A frameless motor kit needs a body that centres it on a planetary reducer: the stator has a stack 31.96 across and 8 long with windings 30 across standing 2.5 out at each end, and the rotor shaft's front bearing is 9 across and 4 wide. The reducer's rear face offers a 16 mm recess and four M2.5 threads at 19 from the axis on the diagonals, and its sun gear begins 4 inside that face. A cap with a 31.95 spigot, 1.5 long, closes the other end; three leads leave toward +x, the copper gives off about 6 W, and the whole must pass through a 45 mm opening, 600 times a year.

Sun gear, rotor and stator all have to share the reducer's axis. Bearing seat and stator bore are therefore cut in one chucking, from sawn 36 mm square bar with its corners turned to 44. The pilot, which finds the reducer's axis, is on the other end: it is turned first, together with the corners, and soft jaws bored in place then grip the corners while seat and bore are cut.

Square suits the job: the four long screws run through the corners, with 1.55 of metal on either side of each hole, while the flats are 2 thick. 6061 takes the copper's heat from the bonded stator.

The bearing sits partly inside the 3.5 high pilot, which keeps the body to 17 long. The pilot ends 0.5 short of the sun. The bore steps from 32 to 31 above the stack, which gives the stator a shoulder and leaves 0.5 round the winding. The bearing seat is 9.03, for adhesive. A notch 6 wide and 4.5 high at the open end lets the leads out.

The model, in build123d:

```python
"""Motor housing. Origin in the middle of the open end."""

import math
from build123d import *

CLEAR = {2: 2.4, 2.5: 2.9, 3: 3.4, 6: 6.6}
EDGE = 0.3  # broken edges and small lead-ins
PLAY = 0.05  # of pilots, taken off the inner part
REDUCER_Z = 95
REDUCER_L = 36.5
FLANGE_D = 44
BOLT_R = 19
MOTOR_W, MOTOR_L, MOTOR_PILOT_D, MOTOR_PILOT_H, SPIGOT_H, SHAFT_HOLE_D = 36, 17, 16, 3.5, 1.5, 7
MOTOR_Z = REDUCER_Z - REDUCER_L - MOTOR_L
STATOR_D = 32
STACK_L = 8
WINDING_D = 30
WINDING_L = 2.5
WINDING_ROOM = 0.5
STACK_Z = MOTOR_Z + SPIGOT_H + WINDING_ROOM + WINDING_L
SEAT_FIT = 0.03
BEARING_D = 9
BEARING_W = 4
SEAT_D = BEARING_D + SEAT_FIT
FRONT_BEARING_Z = STACK_Z + STACK_L + WINDING_L + WINDING_ROOM
LEAD_NOTCH_W = 6
LEAD_NOTCH_H = 4.5


def polar(r, *angles):
    return [(r * math.cos(math.radians(a)), r * math.sin(math.radians(a))) for a in angles]


MOTOR_SCREWS = polar(BOLT_R, *range(45, 360, 90))
UP = (Align.CENTER, Align.CENTER, Align.MIN)
CUT = Mode.SUBTRACT


def rims(part, d, z):
    """The circular edges of diameter d at height z."""
    return [e for e in part.edges().filter_by(GeomType.CIRCLE) if abs(2 * e.radius - d) < 0.01 and abs(e.arc_center.Z - z) < 0.01]


def turned_square(width):
    """The housing's square section, its corners turned off."""
    with BuildSketch() as square:
        Rectangle(width, width)
        Circle(FLANGE_D / 2, mode=Mode.INTERSECT)
    return square.sketch


stack_top, bearing = STACK_Z + STACK_L - MOTOR_Z, FRONT_BEARING_Z - MOTOR_Z
with BuildPart() as housing:
    extrude(turned_square(MOTOR_W), amount=MOTOR_L)
    Cylinder((MOTOR_PILOT_D - PLAY) / 2, MOTOR_L + MOTOR_PILOT_H, align=UP)
    for d, depth in ((STATOR_D, stack_top), (WINDING_D + 2 * WINDING_ROOM, bearing), (SEAT_D, bearing + BEARING_W), (SHAFT_HOLE_D, MOTOR_L + MOTOR_PILOT_H)):
        Cylinder(d / 2, depth, align=UP, mode=CUT)
    chamfer(rims(housing, STATOR_D, 0) + rims(housing, SEAT_D, bearing) + rims(housing, MOTOR_PILOT_D - PLAY, MOTOR_L + MOTOR_PILOT_H), EDGE)
    with Locations(MOTOR_SCREWS):
        Hole(CLEAR[2.5] / 2)
    with Locations((STATOR_D / 2, 0)):
        Box(MOTOR_W / 4, LEAD_NOTCH_W, LEAD_NOTCH_H, align=UP, mode=CUT)

result = housing.part
```
